This is the front face of a six-port module, lying on a 1.5 mm steel panel and anchoring two 2.6 x 12 mm tapping screws that come from behind. Measured from the steel's front face and the module's centre, six jacks at 15.65 mm pitch, 2 mm below the middle, end 6.5 mm forward with faces 14.1 x 16.4 mm; the screws stand at 49.5 mm either side, in openings 5.7 mm wide in the steel, with their heads seated 20 mm back and a circuit board's front 16.5 mm back. It also holds a card 88 x 6.6 x 0.3 mm and a 0.5 mm clear window that users change by hand, takes 20 N of plug push through the screws, must be rated V-0, has its neighbour at 110 mm pitch, and is needed 400,000 times a year.

A shell of ABS V0, 109.6 x 36 mm with 1.5 mm walls, is moulded with a straight pull. Its openings leave the jacks 0.1 mm a side.

Two bosses reach through the steel and stop 0.5 mm short of the board, so the screws clamp the parts between and not the bosses. Each screw enters 8 mm, about 6 mm of it full thread. A boss is 5.4 mm across at its root; a 3 mm core from the front and the pilot hole from the rear meet inside it, which keeps its wall thin enough not to sink. Ribs beside the bosses carry the clamping force to the steel.

The card and window lie in a recess 1.8 mm deep, behind a 1.1 mm lip at each end. The recess is open behind the lips, so the mould's core forms them without slides. A notch through its floor lets a fingernail behind the card.

The part in CadQuery (millimetres):

```python
"""Bezel. Lies on the frame's front; its two bosses reach through the steel and take the screws.

x runs along the panel, y up and z toward the rear. z = 0 is the steel's rear face, so its front face is at z = -1.5.
"""

from math import radians, tan
import cadquery as cq

WALL, RIB, ROOT_R, DRAFT = 1.5, 1.2, 0.5, 0.5  # all mouldings
SNUG, PLAY, WIDE_PLAY = 0.1, 0.2, 0.3  # a side: where it locates; between small mouldings; over a module's length
SHEET = 1.5
MODULE_PITCH = 110
BLOCK_PITCH = 31.3
PORTS, PORT_PITCH, PORT_Y = 6, BLOCK_PITCH / 2, -2  # off centre: a module goes together one way up only
OPEN_W = 11.9
LATCH_SLOTS = ((6.3, 1.5), (4.06, 3))
JACK_D = 23
JACK_R = 0.9
SIDE_T = 1.1
ROOM_TOP = 11.2
ROOM_FLOOR = -LATCH_SLOTS[1][1]
ROOM_H = ROOM_TOP - ROOM_FLOOR
JACK_W, JACK_H = OPEN_W + 2 * SIDE_T, ROOM_H + 2 * SIDE_T  # at the face
NOSE = 8  # the faces of bezel and jacks stand so far before z = 0
CARRIER_L = MODULE_PITCH - 2 * PLAY
CARRIER_H = 36
CARRIER_R = 2
BOSS_D = 5.4
PILOT_D = 2.1
PILOT_DEPTH = 9.5
WELL_D = 3
BOARD_Z = JACK_D - NOSE
BOSS_Z = BOARD_Z - 0.5  # short of the board, so that the screws clamp the steel
COVER_R = 0.7
SCREW_PITCH = 99
CARD = (88, 6.6, 0.5)
RECESS_D, LIP, LIP_T, NOTCH = 1.8, 1.1, 0.8, (12, 7)  # its seat in the bezel, with a notch for a fingernail
RECESS_L, RECESS_H = CARD[0] + 2 * WIDE_PLAY, CARD[1] + 2 * WIDE_PLAY
CARD_Y = (CARRIER_H - RECESS_H) / 2 - WALL - PLAY


def row(count, pitch):
    """Evenly spaced places about 0."""
    return [(i - (count - 1) / 2) * pitch for i in range(count)]


def level(z, y=0):
    return cq.Workplane("XY", origin=(0, y, z))


def level_forward(z):
    """A plane that looks toward the front, with y still up."""
    return cq.Workplane(cq.Plane(origin=(0, 0, z), xDir=(-1, 0, 0), normal=(0, 0, -1)))


def flare(depth):
    """How much draft widens a section over this depth."""
    return 2 * depth * tan(radians(DRAFT))


def rounded(width, height, radius):
    return cq.Sketch().rect(width, height).vertices().fillet(radius)


SCREW_AT = [(x, 0) for x in row(2, SCREW_PITCH)]


def port_openings(depth, length):
    """One opening for each jack, snug at this depth behind the jack's face."""
    return (
        level(-NOSE, PORT_Y)
        .rarray(PORT_PITCH, 1, PORTS, 1)
        .rect(JACK_W + flare(depth) + 2 * SNUG, JACK_H + flare(depth) + 2 * SNUG)
        .extrude(length)
        .edges("|Z")
        .fillet(JACK_R - PLAY)
    )


bezel = (
    level_forward(-SHEET)
    .placeSketch(rounded(CARRIER_L, CARRIER_H, CARRIER_R))
    .extrude(NOSE - SHEET, taper=DRAFT)
    .faces("<Z")
    .edges()
    .fillet(COVER_R)
)
cavity = (
    level_forward(-SHEET)
    .placeSketch(rounded(CARRIER_L - 2 * WALL, CARRIER_H - 2 * WALL, CARRIER_R / 2))
    .extrude(NOSE - SHEET - WALL, taper=DRAFT)
    .faces("<Z")
    .edges()
    .fillet(ROOT_R)
)
bezel = bezel.cut(cavity)

# ribs that bear on the steel beside the bosses
ribs = (
    level(WALL - NOSE)
    .pushPoints(SCREW_AT)
    .rect(RIB, CARRIER_H - WALL)
    .extrude(NOSE - SHEET - WALL, taper=DRAFT)
)
# bosses, cored from the front
bosses = (
    level(WALL - NOSE)
    .pushPoints(SCREW_AT)
    .circle(BOSS_D / 2)
    .extrude(BOSS_Z + NOSE - WALL, taper=DRAFT)
)
wells = (
    level(-NOSE)
    .pushPoints(SCREW_AT)
    .circle(WELL_D / 2)
    .extrude(BOSS_Z + NOSE - PILOT_DEPTH, taper=DRAFT)
)
pilots = (
    level_forward(BOSS_Z)
    .pushPoints(SCREW_AT)
    .circle((PILOT_D + flare(PILOT_DEPTH) / 2) / 2)
    .extrude(PILOT_DEPTH, taper=DRAFT)
)
bezel = bezel.union(ribs).union(bosses).cut(wells).cut(pilots)

# seat of the front label, with a lip at each end
seat = level(WALL - NOSE, CARD_Y).rect(RECESS_L + 2 * WALL, RECESS_H + 2 * RIB).extrude(RECESS_D)
recess = level(-NOSE, CARD_Y).rect(RECESS_L - 2 * LIP, RECESS_H).extrude(RECESS_D)
undercuts = (
    level(LIP_T - NOSE, CARD_Y)
    .rarray(RECESS_L - LIP, 1, 2, 1)
    .rect(LIP, RECESS_H)
    .extrude(RECESS_D + WALL - LIP_T)
)
# the notch goes through the seat's floor, so that a nail gets behind the card
notch = (
    level(-NOSE, CARRIER_H / 2)
    .placeSketch(rounded(*NOTCH, CARRIER_R))
    .extrude(RECESS_D + WALL, taper=DRAFT)
)
bezel = bezel.union(seat).cut(recess).cut(undercuts).cut(notch)

bezel = bezel.cut(port_openings(WALL, WALL + ROOT_R))

result = bezel
```
